We need the left-hand grip by which a 10 kg underwater drone is lifted out of the water, often with wet gloves.

It is held by an aluminium stem that comes out of the drone's flank. Take the datum on the stem's axis, x outboard, y aft. The stem is 9.6 mm across from x −21 to its end at x 5.5, and knurled there; further in it thickens to 11.6 by x −32. The flank lies at x −25 where y is −38, x −36 at the stem, and x −53 where y is 73. Nothing may stand further out than x 10.

Design for 180 N upward from one hand, in salt water and sun. Fingers close round it from the flank side. Build 300 a year.

A hand needs about 110 mm, and the flank falls away aft, so most of the grip runs aft of the stem: from y −38 to 73. That puts the hand's middle 17.5 mm behind the stem and twists the joint by 180 × 0.0175 = 3.2 N·m. A bonded or screwed grip could work loose, so I mould glass-filled nylon straight over the knurl. Over 25.5 mm of the 9.6 mm neck the twist makes 0.85 MPa of shear. A collar carries the nylon inward to x −20.

Four shallow hollows on the flank side place the fingers. A solid bar this thick would sink and warp, so three pockets core it from below, leaving walls of about 4 mm, 5 mm between the fingers, and cross ribs. Where the ribs join the walls the nylon thickens to about 7 mm, and the first mouldings must show that it doesn't sink there. The pockets also let water drain. Beside the neck they leave about 1.5 mm of nylon, and the collar thins to 1.1 mm; those are the weak places, and a twist test must prove them.

Below mid-height the pockets' walls taper, and left plain they would run out at the mouths to sharp edges of little over 50°, just where the lifting fingers press, and dig into the hand. So I round the mouths to a radius of 1 mm all the way round, and give the pockets a smooth outline without corners, which the rounding can follow.

The model, in CadQuery:

```python
"""Left handle. The origin is on the stem's axis, y aft, z up. All sizes are given with x outboard; the last step mirrors the grip, so in the finished solid outboard is -x."""

import math
import cadquery as cq

GRIP_ROWS = [(-38, -4, 1, 2.5), (-36, -8, 5, 6), (-30, -11, 7.5, 8.5), (-18, -10, 9.5, 9), (0, -9, 10, 9), (25, -9.5, 9, 9), (48, -12.5, 5.5, 9),
             (64, -14, 2, 8.5), (71, -13, -1, 6), (73, -10, -4, 2.5)]  # from the handle's middle on its stem: y, inner and outer x, half height
GRIP_POCKETS = [  # x, y round each core at its lower end, clockwise; smooth, so that the mouth can be rounded
    [(1, -6), (5.6, -8.6), (6.2, -14.2), (5.7, -19.9), (5, -25.6), (2.9, -31), (-1.4, -33.8), (-5.4, -31), (-6.6, -25.6), (-4.5, -19.9), (-3.3, -14.2), (-4, -9)],
    [(1.2, 6), (-3.4, 9), (-2.5, 13.5), (-2.9, 18.7), (-4.8, 23.9), (-3.2, 28.8), (0.6, 31.2), (4.6, 28.8), (5.4, 23.9), (5.9, 18.7), (6.2, 13.5), (5.6, 8.5)],
    [(-0.4, 34.8), (-4.4, 37.2), (-7.3, 43), (-7.5, 48.7), (-8.1, 54.5), (-10.2, 60.2), (-9.8, 65.8), (-6.6, 68.6), (-2.9, 65.8), (-0.5, 60.2), (0.8, 54.5), (1.9, 48.7), (3, 43), (3.4, 37.2)]]
POCKET_RINGS = [(5, 2.8), (2, 0.34), (-11, 0)]  # z, and how far inside that outline: a sloping roof, then 1.5 degrees of draft
POCKET_LIP = 1  # radius of the mouths' edges, where the lifting fingers press
FINGERS = [(-15.5, -15), (-14.5, 15), (-16, 33), (-19.5, 51)]
STEM_TAPER, NECK_D, STEM_TIP, GRIP_COLLAR = (-32, -21), 9.6, 5.5, -20  # x along the stem


def ring_through(points):
    edge = cq.Edge.makeSpline([cq.Vector(p) for p in points], periodic=True, parameters=list(range(len(points) + 1)))
    return cq.Wire.assembleEdges([edge])


def turned_along_stem(profile):
    """A solid about the stem's axis from its half section, (x, radius)."""
    return cq.Workplane("XZ").polyline(profile).close().revolve(360, (0, 0, 0), (1, 0, 0))


def handle_pockets():
    """Coring of the grip from below, between cross ribs."""
    cores = []
    for outline in GRIP_POCKETS:
        points = [cq.Vector(*at) for at in outline]
        inward = [(points[(k + 1) % len(points)] - points[k - 1]).cross(cq.Vector(0, 0, 1)).normalized() for k in range(len(points))]
        rings = [ring_through([p + way * by + cq.Vector(0, 0, z) for p, way in zip(points, inward)]) for z, by in POCKET_RINGS]
        cores.append(cq.Solid.makeLoft(rings, True))
    return cores


turns = [math.radians(a) for a in range(0, 360, 45)]
rows = [ring_through([((a + b) / 2 + (b - a) / 2 * math.sin(t), y, h * math.cos(t)) for t in turns]) for y, a, b, h in GRIP_ROWS]
handle = cq.Workplane(obj=cq.Solid.makeLoft(rows))
for core in handle_pockets():
    handle = handle.cut(core)
handle = handle.edges().filter(lambda e: e.Center().z < -5).fillet(POCKET_LIP)  # the mouths, while the skin round them is still whole

for x, y in FINGERS:
    finger = (
        cq.Workplane("XZ", origin=(x, y, 0))
        .polyline([(0, -12), (-10.5, -12), (-8.5, 0), (-10.5, 12), (0, 12)])
        .close()
        .revolve(360, (0, 0, 0), (0, 1, 0))
    )
    handle = handle.cut(finger)

collar = turned_along_stem([(GRIP_COLLAR, 0), (GRIP_COLLAR, 5.9), (GRIP_COLLAR + 3, 6.3), (-3, 6.8), (-3, 0)])
neck = turned_along_stem([
    (STEM_TIP, 0), (STEM_TIP, NECK_D / 2 - 0.5), (STEM_TIP - 0.5, NECK_D / 2),
    (STEM_TAPER[1], NECK_D / 2), (STEM_TAPER[1], 0),
])
handle = handle.union(collar).cut(neck)

result = handle.mirror("YZ")
```
